- What it does: holds a drone's nose, with its motion sensors, on a round cross tube. After service the nose must go back at exactly the same level.
- Tube: 60 mm outside, painted aluminium, running along x. It must not be drilled.
- The nose hangs on two of these clamps. For each it has two flat posts, 39 mm before and behind the tube's axis, with their tops at the height of that axis. M4 screws come up through them.
- Room: 52 mm before and behind the axis, 60 mm above it, 24 mm along the tube.
- Load: half of a nose of about 1 kg, at 10 g in a hard landing. The nose's centre of mass is about 35 mm before the tube's axis.
- Damp, -10 to 45 °C.
- Quantity: 240 a year.

A clamp that is loosened for service would lose its angle. This one is a half ring that is bonded on the tube in a jig and stays there; only the nose comes off. Its flat ears then set the level each time. The tube's paint must come off under the ring before bonding, as the bond would hold no better than the paint.

At 240 a year a mould isn't worth its cost, so it is printed in PA12 powder. The bore has a radius of 30.2 mm, which leaves 0.2 mm for adhesive. The ring is 3.8 mm thick over the tube and 16 mm wide. The ears are 12 mm high and reach 45 mm from the axis, with a 5 mm hole for an M4 insert in each.

A hard landing pulls with 0.5 x 9.81 x 10 = 49 N. The nose's weight lies 35 mm before the axis, so the front insert takes most of it: 49 x (39 + 35) / 78 = 46 N, which is little for an M4 insert in nylon.

CAD program (build123d, mm):

```python
"""Nose clamp. Bonded on the cross tube in a jig, so that the nose and its sensors come off and go back level."""

from build123d import *

TUBE_D = 60
BOND = 0.2
CLAMP_W = 16
CLAMP_SPAN = 39
CUT = Mode.SUBTRACT

with BuildPart() as p:
    with BuildSketch(Plane.YZ):
        Circle(TUBE_D / 2 + 4)
        Rectangle(2 * CLAMP_SPAN + 12, 24)
        Circle(TUBE_D / 2 + BOND, mode=CUT)
        Rectangle(100, 50, align=(Align.CENTER, Align.MAX), mode=CUT)
    extrude(amount=CLAMP_W / 2, both=True)
    with GridLocations(0, 2 * CLAMP_SPAN, 1, 2):
        Hole(2.5)

result = p.part
```
